- Job: the roof of a palm-sized toy quadcopter. It covers the electronics, carries the brand's colour and comes off without a tool.
- Datum: floor at mid-body, z up, nose toward −y, mm. Nothing above z 31.
- Hull below: 25.5 wide at mid-length. The seam is at z 20.9 between y ±20 and drops toward the ends, which lean out 28° from y ±25.7 at z 7.7; the hull's end walls rise to close the roof.
- Frame inside: four barbs at y ±16, 1.6 wide, tips at x ±6.05, z 21.6, pointing inward from edges at x ±6.6. They slope on top and, at 45°, underneath.
- Hinge shoulders about 8 wide, angled 25° toward the ends, round x ±18, y ±20 rise to z 25.2 and reach in to x ±9.7.
- Video board top z 23.7, giving off about 0.8 W; its leads arch to z 28.3 near y 15.
- Two lamps at x ±8.2, y −26.3 must be seen from the front.
- Indoor use, knocks from crashes; 200,000 a year.

The piece is a thin arched shell, injection moulded in ABS with a 0.9 mm wall. The arch stiffens the roof and clears the leads under it.

Four tabs, 3.8 mm wide and about 1 mm thick, hang from the roof. Each must give 0.45 mm to pass its barb. The front pair is the shorter, with about 6.5 mm from root to barb: 1.5 × 1.0 × 0.45 / 6.5² = 1.6 % strain, acceptable for a latch that is opened now and then. The tab ends are chamfered to ride over the barbs. To open, the roof is pried up at the tail by hand, and the slopes under the barbs push the tabs inward. Their 1.8 × 1.5 mm windows face sideways, so two slides form them through the shoulder notches.

The notches follow the shoulders with 0.1 mm of gap. Diamond openings, about 2.7 × 4.7 mm in faceted recesses, show the lamps. Three 8 × 1.2 mm slots near the tail let the board's warm air out.

CAD program (build123d, mm):

```python
"""Canopy."""

import functools
import math
from build123d import *

WALL = 0.9
DRAFT = 1
RIB_DRAFT = 0.6
GAP = 0.1
HINGE_X, HINGE_Y = 18, 20
SWEEP = 25  # an open arm points this far toward its end of the body
HEIGHT = 30.7
BELLY_Z, BELLY_END = 7.7, 25.7
END_LEAN = 28  # nose and tail
SILL_Z, SILL_FLAT, SILL_RADIUS = 20.9, 20, 28  # the seam between hull and canopy
HULL_TOP = 24
BODY_ROWS = [  # y; half width of the hull; of the canopy; crease x; crease z; camber of the roof
    (-36, 8.6, 8.9, 7.3, 20.2, 0.3),
    (-27, 11.5, 11.9, 8.7, 24.8, 0.6),
    (-18, 12.5, 12.8, 9.7, 27.7, 0.8),
    (-9, 12.8, 13.0, 10.2, 29.3, 0.8),
    (0, 12.9, 13.1, 10.4, 29.9, 0.8),
    (9, 12.8, 13.0, 10.2, 29.7, 1.0),
    (18, 12.4, 12.6, 9.6, 28.5, 1.2),
    (27, 11.4, 11.6, 8.6, 25.8, 1.1),
    (36, 8.6, 8.9, 7.2, 20.4, 0.5),
]
CANOPY_SIDE = [(0, 0), (0.55, 1.6), (0.85, 4), (0.96, 8), (1.05, 14)]  # share of the way out from the crease, drop below it
EYE_X, EYE_Y, EYE_Z = 8.5, -26.6, 24.9
EYE_WIDTH, EYE_LENGTH, EYE_TILT = 2.7, 4.8, 22
LIP_BLEND = 0.4
OUTLET_Y, OUTLET_COUNT, OUTLET_SIZE = 23.5, 3, (8, 1.2)  # the video board's warm air leaves by the canopy's tail
SHOULDER_ROOT, SHOULDER_TIP, SHOULDER_CORNER = -12, 3.7, 2.9
SHOULDER_SHUT, SHOULDER_OPEN = -4.1, (4.4, 3.7)
CAP_LINE = [(-13, 25.1), (-3, 25.2), (5, 24.4)]
CAP_EDGE = 2.2
SPLIT_Z = 17.6
ARM_WIDTH = 5
VENT_PITCH = 2.6
DECK_Z = 21
DECK_OPENING_X = 6.6
CAP_ROOT_X = 9.7
TAB_Y, TAB_WIDTH, TAB_TIP_Z, TAB_WINDOW, BARB = 16, 3.8, 20.1, (1.8, 1.5), 0.45
BARB_TIP_Z = DECK_Z + GAP + BARB


def tan(degrees):
    return math.tan(math.radians(degrees))


def end_y(z):
    """How far nose and tail stand from the middle at a height."""
    return BELLY_END + (z - BELLY_Z) * tan(END_LEAN)


CORNERS = {  # side in x, side in y, hand (1: folds and spins anticlockwise), angle of the blades
    "front left": (1, -1, 1, 38),
    "rear right": (-1, 1, 1, 22),
    "front right": (-1, -1, -1, -27),
    "rear left": (1, 1, -1, -20),
}


def hinge(corner):
    sx, sy = CORNERS[corner][:2]
    return Location((sx * HINGE_X, sy * HINGE_Y, 0), (0, 0, 90 - sx * 90 + sx * sy * SWEEP))


def both_sides(shape):
    return [shape, shape.mirror(Plane.YZ)]


def four_corners(shape):
    return [*both_sides(shape), *both_sides(shape.mirror(Plane.XZ))]


@functools.cache
def canopy_body(inset=0.0):
    """The arched roof and its flanks, running on past the ends and the sill."""
    with BuildPart() as body:
        for k, (y, _, half, crease_x, crease_z, camber) in enumerate(BODY_ROWS):
            before, after = BODY_ROWS[max(k - 1, 0)], BODY_ROWS[min(k + 1, len(BODY_ROWS) - 1)]
            down, inward = (inset * math.hypot(1, (after[i] - before[i]) / (after[0] - before[0])) for i in (4, 2))
            x, z = crease_x - 0.5 * inward, crease_z - 0.95 * down
            side = [(x + (half - inward - x) * share, z - drop) for share, drop in CANOPY_SIDE]
            other = [(-a, b) for a, b in side]
            with BuildSketch(Plane.XZ.offset(-y)):
                with BuildLine():
                    Spline(side)
                    ThreePointArc(side[0], (0, crease_z + camber - down), other[0])
                    Spline(other)
                    Line(other[-1], side[-1])
                make_face()
        loft()
    return body.part


@functools.cache
def between_ends(inset=0.0, floor=BELLY_Z):
    """All that lies above the belly and between the leaning nose and tail."""
    top, back = HEIGHT + 5, inset * math.hypot(1, tan(END_LEAN))
    with BuildPart() as wedge:
        with BuildSketch(Plane.YZ):
            Polygon((back - end_y(floor), floor), (end_y(floor) - back, floor), (end_y(top) - back, top), (back - end_y(top), top), align=None)
        extrude(amount=HINGE_X, both=True)
    return wedge.part


@functools.cache
def above_sill():
    with BuildPart() as above:
        with BuildSketch(Plane.YZ) as side:
            with Locations((0, SILL_Z - SILL_RADIUS)):
                Rectangle(2 * (SILL_FLAT + SILL_RADIUS - 2), 4 * SILL_RADIUS, align=(Align.CENTER, Align.MIN))
                SlotCenterToCenter(2 * SILL_FLAT, 2 * SILL_RADIUS, mode=Mode.SUBTRACT)
        extrude(amount=2 * HINGE_X, both=True)
    return above.part


def shoulder_plan(inset=0.0):
    root, tip, shut = SHOULDER_ROOT - inset, SHOULDER_TIP - inset, SHOULDER_SHUT + inset
    with BuildSketch() as plan:
        Polygon((root, shut), (tip, shut), (tip, SHOULDER_OPEN[1] - inset), (root, SHOULDER_OPEN[0] - inset), align=None)
        fillet(plan.vertices().group_by(Axis.X)[-1], SHOULDER_CORNER - inset)
    return plan.sketch


def outer_edges(face):
    """A shoulder face's edges, less the one at its root."""
    return face.edges().sort_by(Axis.X)[1:]


@functools.cache
def cap_body(inset=0.0, bottom=SPLIT_Z):
    """A hinge shoulder from the given bottom up, about its hinge."""
    line = [(u, z - inset) for u, z in CAP_LINE]
    with BuildPart() as cap:
        extrude(Plane.XY.offset(bottom) * shoulder_plan(inset), amount=HEIGHT - bottom, taper=DRAFT)
        with BuildSketch(Plane.XZ):
            with BuildLine():
                ThreePointArc(line)
                Polyline(line[-1], (line[-1][0], HEIGHT + 1), (line[0][0], HEIGHT + 1), line[0])
            make_face()
        extrude(amount=ARM_WIDTH + 1, both=True, mode=Mode.SUBTRACT)
        fillet(outer_edges(cap.faces().sort_by(Axis.Z)[-1]), CAP_EDGE - inset)
    return cap.part


def opening_up(sketch, z0, z1, draft=DRAFT):
    """A pocket that has the sketch's size at z0 and widens toward z1."""
    with BuildPart() as pocket:
        with BuildSketch(Plane.XY.offset(z1)):
            add(sketch)
            offset(amount=(z1 - z0) * tan(draft), kind=Kind.INTERSECTION)
        extrude(amount=z0 - z1, taper=draft)
    return pocket.part.solid()


def rib(x0, x1, y0, y1, z0, z1, draft=RIB_DRAFT):
    """A block that has these sizes at z0 and narrows toward z1."""
    with BuildPart() as block:
        with BuildSketch(Plane.XY.offset(z0)):
            with Locations(((x0 + x1) / 2, (y0 + y1) / 2)):
                Rectangle(abs(x1 - x0), abs(y1 - y0))
        extrude(amount=z1 - z0, taper=draft)
    return block.part


def diamond(width, length):
    with BuildSketch() as outline:
        Polygon((width / 2, 0), (0, length / 2), (-width / 2, 0), (0, -length / 2), align=None)
    return outline.sketch


@functools.cache
def eye():
    """A diamond opening in a faceted recess."""
    face = Plane((EYE_X, EYE_Y, EYE_Z), x_dir=(1, 0, -tan(EYE_TILT)), z_dir=(tan(EYE_TILT), -tan(EYE_TILT), 1))
    with BuildPart() as cut:
        loft([face.offset(-0.65) * diamond(EYE_WIDTH - 0.4, EYE_LENGTH - 0.4), face.offset(0.5) * Pos(0.7, 0.4) * diamond(2.5 * EYE_WIDTH, 1.9 * EYE_LENGTH)], ruled=True)
        add(Pos(EYE_X, EYE_Y) * opening_up(diamond(EYE_WIDTH - 0.2, EYE_LENGTH - 0.4), EYE_Z - 3, EYE_Z + 2, 2))
    return cut.part


def latch_windows(reach=DECK_OPENING_X + 1):
    """The windows in the four tabs."""
    with BuildPart() as window:
        with BuildSketch(Plane.YZ.offset(DECK_OPENING_X - 2 * WALL)):
            with Locations((-TAB_Y, BARB_TIP_Z - BARB + 0.03)):
                Rectangle(*TAB_WINDOW, align=(Align.CENTER, Align.MIN))
        extrude(amount=reach - DECK_OPENING_X + 2 * WALL)
    return four_corners(window.part)


def outlets():
    with BuildPart() as slots:
        with BuildSketch(Plane.XY.offset(HEIGHT)):
            with Locations((0, OUTLET_Y)), GridLocations(0, VENT_PITCH, 1, OUTLET_COUNT):
                SlotOverall(*OUTLET_SIZE)
        extrude(amount=HULL_TOP - HEIGHT, taper=DRAFT)
    return slots.part


@functools.cache
def canopy_outside():
    with BuildPart() as shell:
        add(canopy_body())
        add(between_ends(), mode=Mode.INTERSECT)
        ends = shell.faces().filter_by(GeomType.PLANE).filter_by(lambda face: abs(face.center().Y) > BELLY_END)
        fillet([edge for face in ends for edge in face.edges().sort_by(Axis.Z)[1:]], LIP_BLEND)
    return shell.part


@functools.cache
def make_canopy(side_holes=True):
    face = DECK_OPENING_X - GAP + (HEIGHT - DECK_Z) * tan(RIB_DRAFT)
    with BuildPart() as tab:
        add(rib(face - WALL - 0.2, face, -TAB_Y - TAB_WIDTH / 2, -TAB_Y + TAB_WIDTH / 2, HEIGHT, TAB_TIP_Z))
        chamfer(tab.edges().group_by(Axis.Z)[0].sort_by(Axis.X)[-1], BARB)
    with BuildPart() as canopy:
        add(canopy_outside())
        add(above_sill(), mode=Mode.INTERSECT)
        add(canopy_body(WALL), mode=Mode.SUBTRACT)
        add([shape & canopy_body(WALL / 2) for shape in four_corners(tab.part)])
        inboard = rib(0, CAP_ROOT_X - GAP, -2 * HINGE_Y, 0, HEIGHT, SPLIT_Z - 1)
        add(four_corners((hinge("front left") * cap_body(-GAP)).cut(inboard)), mode=Mode.SUBTRACT)
        add([*both_sides(eye()), outlets()], mode=Mode.SUBTRACT)
        if side_holes:
            add(latch_windows(), mode=Mode.SUBTRACT)
    return canopy.part


result = make_canopy()
```
